We need the plate that shuts the side outlet of a concrete mixer, worked by one hand with 160 N at most. Datum: the pivot's centre, angles from the outlet's middle, seen from outside.

The outlet runs from 150 to 303 mm radius over 40 degrees. A 4 mm rubber seal round it reaches 18 mm beyond its edge and 12 mm into it. You turn on a 202 mm neck, between the wall and a flange 10.8 mm off it. Two keepers, also 10.8 mm off the wall, hold your edge. One has its inner wall at 324 mm radius, at -22 degrees. The other stands 2 mm beyond the +27 degree line, at 250 mm radius. Their lips reach 17 mm back from there.

Opening is clockwise. A fixed M12 clamp stud at 180 degrees, 180 mm radius, should also stop the travel. I estimate 275 to 320 N of friction at 227 mm radius, with gritty mix. 300 a year.

Friction at 227 mm radius has to come down to a hand's pull, so the lever is the first choice. At 500 mm it turns 275 to 320 N into 125 to 145 N, which is to be tried with real mix.

Lever, pivot ring and shutter are one laser-cut piece of 6 mm S355. On 4 mm of rubber it leaves 0.8 mm of play under the keepers, so it slides. The ring's bore is 203 mm, 0.5 mm clear of the neck all round.

The shutter spans 54 degrees out to 322 mm, which covers the seal on every side. A swing of 45 degrees takes its edge just past the opening inside the seal's lip. A curved slot, 14 mm wide, runs on the clamp stud, and its ends are the stops.

The closing edge is ground at 15 degrees on both faces, down to 2 mm. It cuts through the flow, lays the rubber lip down and slips under its keeper.

CAD program (CadQuery, mm):

```python
"""Gate. The leading edge is bevelled on both faces: it cuts the flow, lays the gasket's lip down and wedges under its keeper."""

from math import cos, degrees, hypot, radians, sin, tan
import cadquery as cq

NECK_D = 202
OUTLET_R = (150, 303)
GATE_T = 6
GATE_R = 322
GATE_SPAN = 54
GATE_RING = 130
GATE_SWING = 45
GATE_BEVEL = 15
GATE_LAND = 2
LEVER_ANGLE = 170
LEVER_L = 500
LEVER_W = 60
SLOT_ANGLE = 180
SLOT_R = 180
SLOT_W = 14
RING_PLAY = 0.5


def polar(r, angle):
    return cq.Vector(r * cos(radians(angle)), r * sin(radians(angle)), 0)


def sector(radii, middle, span):
    inner, outer = radii
    start, end = middle - span / 2, middle + span / 2
    return (
        cq.Workplane("XY")
        .moveTo(inner * cos(radians(start)), inner * sin(radians(start)))
        .lineTo(outer * cos(radians(start)), outer * sin(radians(start)))
        .threePointArc(polar(outer, middle).toTuple()[:2], polar(outer, end).toTuple()[:2])
        .lineTo(inner * cos(radians(end)), inner * sin(radians(end)))
        .threePointArc(polar(inner, middle).toTuple()[:2], polar(inner, start).toTuple()[:2])
        .close()
        .extrude(GATE_T)
    )


def arc_slot(radius, start, swing, width, pin):
    """Its ends meet the pin at start and at start + swing."""
    short = degrees((width - pin - 0.2) / 2 / radius)
    first, last = start + short, start + swing - short
    middle = (first + last) / 2
    inner, outer = radius - width / 2, radius + width / 2

    def point(r, angle, along=0):
        return (polar(r, angle) + polar(along, angle + 90)).toTuple()[:2]

    return (
        cq.Workplane("XY")
        .moveTo(*point(outer, first))
        .threePointArc(point(outer, middle), point(outer, last))
        .threePointArc(point(radius, last, width / 2), point(inner, last))
        .threePointArc(point(inner, middle), point(inner, first))
        .threePointArc(point(radius, first, -width / 2), point(outer, first))
        .close()
        .extrude(GATE_T)
    )


lever = (
    cq.Workplane("XY")
    .transformed(rotate=(0, 0, LEVER_ANGLE))
    .center(LEVER_L / 2, 0)
    .slot2D(LEVER_L + LEVER_W, LEVER_W)
    .extrude(GATE_T)
)
gate = (
    cq.Workplane("XY")
    .circle(GATE_RING)
    .extrude(GATE_T)
    .union(sector((NECK_D / 2, GATE_R), 0, GATE_SPAN))
    .union(sector((NECK_D / 2, SLOT_R + 25), (LEVER_ANGLE + SLOT_ANGLE + GATE_SWING + 10) / 2, SLOT_ANGLE + GATE_SWING + 10 - LEVER_ANGLE))
    .union(lever)
    .edges("|Z")
    .filter(lambda e: hypot(e.Center().x, e.Center().y) < LEVER_L)
    .fillet(5)
    .cut(cq.Workplane("XY").circle(NECK_D / 2 + RING_PLAY).extrude(GATE_T))
    .cut(arc_slot(SLOT_R, SLOT_ANGLE, GATE_SWING, SLOT_W, 12))
)

side = (GATE_T - GATE_LAND) / 2
edge_plane = cq.Plane(
    origin=polar(OUTLET_R[0], GATE_SPAN / 2),
    xDir=polar(1, GATE_SPAN / 2 + 90),
    normal=polar(1, GATE_SPAN / 2),
)
for face, edge in ((0, side), (GATE_T, GATE_T - side)):
    bevel = (
        cq.Workplane(edge_plane)
        .polyline([(0, face), (0, edge), (-side / tan(radians(GATE_BEVEL)), face)])
        .close()
        .extrude(GATE_R)
    )
    gate = gate.cut(bevel)

result = gate
```
